- This plate joins a gauge's electronics case to the steel flange that hangs the whole unit on a chamber.
- Datum: plate centre, y up, angles from x.
- Case behind it: 66 mm square, corner radius 9.5, 71 mm wide over side ribs; four 6-32 screws at (±27.9, ±27.9).
- Flange in front: centring spigot 25.8 mm across and 1.3 long; four M3 screws on a 32 mm circle at 50, 130, 220 and 320°, put in from the case side.
- The case has an index notch at top centre, which the plate must line up with.
- Load: 216 N sideways, 40 mm behind the plate.
- It grounds the case to the flange.
- 3,000 a year; users remove it when they change the sensor.

The side load makes a moment of 216 x 40 = 8.6 N·m. Over the 55.8 mm screw pitch, two case screws pull 155 N together, 17.6 mm from the nearest flange screws. With 47.5 mm of width left between the holes, 2 mm sheet sees about 86 MPa. 6061-T6 yields at around 275 MPa, so a flat laser-cut plate is enough and needs no folds or ribs.

The central hole is 26.0 mm, which locates the spigot with 0.2 mm of play. The spigot is shorter than the plate is thick, so it does not stand out behind. The four M3 holes are 3.4 mm, and their uneven angles let the flange fit only one way round.

A shallow round notch in the top edge lines up with the mark in the case. The outline is 0.4 mm inside the case, with ears over the rib ends. The plate is tumbled and left bare, so it conducts on both faces.

The part in build123d (millimetres):

```python
"""Front plate."""

from math import cos, radians, sin
from build123d import *

CASE_H = 66
CASE_W = 71
CASE_R = 9.5
DIE_R = 0.4
PORT_PITCH = 55.8
FRONT_T = 2
PLATE_INSET, EAR_H, INDEX_D = 0.4, 45, 3
PLATE_HOLE, M3_CLEAR = 3.9, 3.4
SPIGOT_D = 25.8
COLLAR_PCD = 32
COLLAR_ANGLES = (50, 130, 220, 320)
SLIP = 0.1


def polar(r, angle):
    return r * cos(radians(angle)), r * sin(radians(angle))


def square(pitch):
    return [(i * pitch / 2, j * pitch / 2) for i, j in ((1, 1), (-1, 1), (-1, -1), (1, -1))]


PORTS = square(PORT_PITCH)
COLLAR_HOLES = [polar(COLLAR_PCD / 2, a) for a in COLLAR_ANGLES]


def plate_blank():
    with BuildSketch() as blank:
        RectangleRounded(CASE_H - 2 * PLATE_INSET, CASE_H - 2 * PLATE_INSET, CASE_R - PLATE_INSET)
        RectangleRounded(CASE_W - 2 * PLATE_INSET, EAR_H, DIE_R)  # ears over the rib ends
        with Locations(*PORTS):
            Circle(PLATE_HOLE / 2, mode=Mode.SUBTRACT)
    return blank.sketch


with BuildPart() as plate:
    with BuildSketch():
        add(plate_blank())
        Circle(SPIGOT_D / 2 + SLIP, mode=Mode.SUBTRACT)
        with Locations(*COLLAR_HOLES):
            Circle(M3_CLEAR / 2, mode=Mode.SUBTRACT)
        with Locations((0, CASE_H / 2)):
            Circle(INDEX_D / 2, mode=Mode.SUBTRACT)  # lines up with the case's notch
    extrude(amount=FRONT_T)

result = plate.part
```
